Around the display of a machine console, a front plate must hold an emergency stop and two push buttons and hide the gap round the screen. Measured from the centre of the frame that it lies on, which is 660 x 500 outside and 548 x 388 inside, fixing holes are at ±288 and ±208; the display's glass, 340 x 272, is centred at (−56, 4) and stands 2 mm proud of the frame. The housing behind has clearance for the emergency stop at (180, 83) and the buttons at (172, −62) and (238, 8), all made for 22.3 mm holes. Expect hard pushes of 100 N on the stop; 120 a year.

Thickness comes first: 2 mm brings the plate flush with the glass, so no ledge collects dust. The plate is flat, laser-cut from aluminium 5052-H32 and powder coated.

At 606 x 446 mm it leaves an even 27 mm rim of the frame in view and rests on 29 mm of it all round. The display's window is 342 x 274, 1 mm larger than the glass on each side.

The stop sits in the strip between window and frame, 159 mm wide and 388 high. Taken as a beam held only at its ends, a 100 N push gives 7.9 N m there. Less the button's hole, the section is 137 x 2² / 6 = 91 mm³, so the stress is 87 MPa, less than half of yield. Four screws through 6.5 mm holes hold it.

The model, in CadQuery:

```python
"""Fascia."""

import cadquery as cq

SHEET = 2
COVER_HOLE = 6.5
CONSOLE_HALF = 330
SCREEN_SLOPE = 500
BEZEL_CORNER = 45
BEZEL_RIM = 27
FASCIA_SCREWS = (576, 416)
DISPLAY = (340, 272)
DISPLAY_AT = (-56, 4)
STOP_AT, BUTTON_AT, BUTTON_HOLE = (180, 83), [(172, -62), (238, 8)], 22.3  # IEC 60947-5-1


def window(size, middle=(0, 0), radius=6):
    return (
        cq.Workplane("XY")
        .box(*size, SHEET, centered=(True, True, False))
        .edges("|Z")
        .fillet(radius)
        .translate((*middle, 0))
    )


fascia = (
    cq.Workplane("XY")
    .box(
        2 * (CONSOLE_HALF - BEZEL_RIM),
        SCREEN_SLOPE - 2 * BEZEL_RIM,
        SHEET,
        centered=(True, True, False),
    )
    .edges("|Z")
    .fillet(BEZEL_CORNER - BEZEL_RIM)
    .cut(window((DISPLAY[0] + 2, DISPLAY[1] + 2), DISPLAY_AT, 1))
    .faces(">Z")
    .workplane(origin=(0, 0, 0))
    .pushPoints([STOP_AT, *BUTTON_AT])
    .hole(BUTTON_HOLE)
    .rarray(*FASCIA_SCREWS, 2, 2)
    .hole(COVER_HOLE)
)

result = fascia
```
